Fourteen magnets spin round the stator of a drone motor. A ring behind them must carry their flux from pole to pole and hold them outward. Heights are above the motor's mounting face.

- Magnets: arcs 20 mm high, from 11 to 31 mm, each 18° wide; glued in place, their backs on a 46.6 mm circle.
- Cap above: a spigot of 46.57 mm reaches down from a shoulder at 34 mm; the cap's rim is 50 mm across. Ring and cap are glued.
- Motor leads pass underneath, up to 5 mm above the mounting face.
- Gap field about 0.9 T; peak torque 2.1 N m; 11,840 rpm; each magnet weighs 1.56 g.
- Low mass, good balance, damp air; 2,000 a year.

Flux decides this part, not strength. Half of each magnet's flux turns into the ring on either side. Half a magnet is 3.5 mm wide, so a wall of 1.7 mm carries about 0.9 × 3.5 / 1.7 = 1.85 T. That is near the limit of mild steel and as thin as I want to go. It also brings the outside to 50 mm, flush with the cap.

The stress is small. The magnets' pull, 54 N each at full speed, and the ring's own add up to about 10 MPa in the hoop. Plain S235 is magnetically good and cheap.

The ring is turned from thick-walled tube, with bore and outside concentric for balance. It is 27.5 mm high, from 6.5 to 34 mm, so it covers the magnets with steel to spare at both ends and stays above the leads. The bore is 46.6 mm, leaving 0.03 mm for glue on the spigot, and its upper mouth has a 0.3 mm chamfer to start it. Paint keeps off rust, but the bore and the upper face are masked: a coat of 0.02 mm a side would take up the 0.03 mm on the spigot, and the glue would hold only to paint. Once magnets and cap are in, a thin varnish covers the steel still bare in the bore.

The part in build123d (millimetres):

```python
"""Flux ring. z = 0 is its lower edge, 6.5 above the motor's mounting face."""

from build123d import *

EDGE_BREAK = 0.3
BELL_D = 50
BELL_Z = 6.5
STATOR_D = 43
AIR_GAP = 0.3
MAGNET_T = 1.5
RING_BORE = STATOR_D + 2 * (AIR_GAP + MAGNET_T)
CAP_RIM_Z = 34


def turned(profile):
    """A solid of revolution about z from corners (radius, z)."""
    with BuildPart(mode=Mode.PRIVATE) as body:
        with BuildSketch(Plane.XZ):
            Polygon(*profile, align=None)
        revolve(axis=Axis.Z)
    return body.part


e, bore, rim, high = EDGE_BREAK, RING_BORE / 2, BELL_D / 2, CAP_RIM_Z - BELL_Z
with BuildPart() as ring:
    add(turned([(bore, 0), (rim, 0), (rim, high), (bore + e, high), (bore, high - e)]))

result = ring.part
```
